Two plastic water tanks stand one behind the other under a steel clamp plate that is also the floor of a filling well. Seal the gap, so that spilt water cannot reach the electronics, and hold both tanks down.

- Gap between tank tops and clamp: 7 mm, give or take 1.5.
- Positions (x right, y forward of the axle). Necks: 112 × 284 at (28, 10), 112 round at (0, 170).
- Filter seals, 66 across, under filter heads, 68 across: (±102, 156).
- Fittings: 28 across at (164, 140), 26 at (80, 214), 23 at (56, 94).
- Rods, 8, with 15 mm nuts: (±100, 90).
- Tubes, 10, in rubber grommets in the clamp: (−56, 90), (−130, 90), (−157, 90).
- Between the tank tops: a gap from y 82 to 98, its edges rounded to 14 mm. At x ±56 a flute in the front tank widens it to y 106. Rods, tubes and the 16 mm hose of the well's drain pass down it; the 23 mm fitting is the drain's nut, under the clamp.
- The clamp spans x ±210 at y −64 and ±228 from y −34. Its front corners are cut from (±228, 140) to (±114, 263).
- Water and detergent, years under load.

One per robot, 3,000 a year.

The gap varies by 3 mm in all, so the gasket must be soft and thick. Closed-cell foam, 10 mm thick, is squeezed by 3 mm at the nominal gap, and still by 1.5 mm at the widest. Closed cells keep water from soaking through.

A single sheet seals all six openings on the tank tops at once, where separate rings could be forgotten or slip. It is cut on a steel-rule die, which makes outline and holes in one stroke and costs little for a flat part.

The gasket does not seal the rods, the tubes and the well's drain: they pass down the 16 mm gap between the tanks, where nothing presses the foam. The tubes have their grommets, but under bare nuts and a bare flange spilt water would creep through the clamp's holes for rods and drain and run down between the tanks. The clamp's designer is therefore asked for a 3 mm bead of neutral silicone sealant on the clamp, round each of these holes, under the rod's upper nut or the drain's flange. It is laid just before they are tightened, and renewed whenever they are undone. The nuts' nylon rings close the rods' threads.

The outline is 400 mm wide and runs from y −64 to 250, with its front corners cut off inside the clamp's edge. Both necks, the filter heads and the 26 mm fitting fill their holes without play. The other holes are 1 to 3 mm larger than what passes through them, so foam does not get under a fitting. The narrowest land, between the round neck and a filter, is 13 mm: wider than the foam is thick, so it stays upright when squeezed.

The seal is weakest where the necks face the gap between the tanks. The clamp's holes are 3 mm clear of the necks all round, so ahead of the long neck it presses the foam only from y 69. The tank's rounded edge starts at y 68 and has fallen by the 3 mm of squeeze at y 77. That leaves a pressed strip of 8 mm, and of 5 mm at the widest gap; behind the round neck it is the same. On the first robot, water must be poured round both necks, to see that none runs down between the tanks.

The model, in CadQuery:

```python
"""Tank gasket. Drawn free: squeezed by 3 between clamp and tanks, it takes up their spread in height and seals round every opening on the tank tops."""

import cadquery as cq

SIDES = (1, -1)
FILTER_HOLE = 60
TUBE_D = 10
NECK_D = 112
TANK_GAP_Y = 90
FLUTE_X = 56
DIRTY_NECK, CLEAN_NECK = ((28, 10), 172, 840), ((0, 170), 0, 830)  # middle, straight length, rim
RETURN_AT = (164, 140)
VENT_AT = (80, 214)
RISERS, WELL_DRAIN_AT = {"recycle": (-FLUTE_X, TANK_GAP_Y), "detergent": (-130, TANK_GAP_Y), "vent": (-157, TANK_GAP_Y)}, (FLUTE_X, TANK_GAP_Y + 4)
TIE_RODS = [(s * 100, TANK_GAP_Y) for s in SIDES]
FILTERS = [(s * 102, 156) for s in SIDES]
TANK_GASKET = 10


def symmetric(corners):
    return corners + [(-x, y) for x, y in reversed(corners)]


def stadium(sketch, at, length, d):
    """A circle in the open sketch, drawn out along x by a straight length."""
    sketch = sketch.pushPoints([at])
    return sketch.slot2D(length + d, d) if length else sketch.circle(d / 2)


GASKET_PLAN = symmetric([(200, -64), (200, 160), (110, 250)])
GASKET_HOLES = {FILTER_HOLE + 8: FILTERS, 30: [RETURN_AT], 26: [VENT_AT, WELL_DRAIN_AT], 16: TIE_RODS, TUBE_D + 2: list(RISERS.values())}

gasket = cq.Workplane("XY").polyline(GASKET_PLAN).close()
for at, length, _ in (DIRTY_NECK, CLEAN_NECK):
    gasket = stadium(gasket, at, length, NECK_D)
for d, places in GASKET_HOLES.items():
    gasket = gasket.pushPoints(places).circle(d / 2)
gasket = gasket.extrude(TANK_GASKET)

result = gasket
```
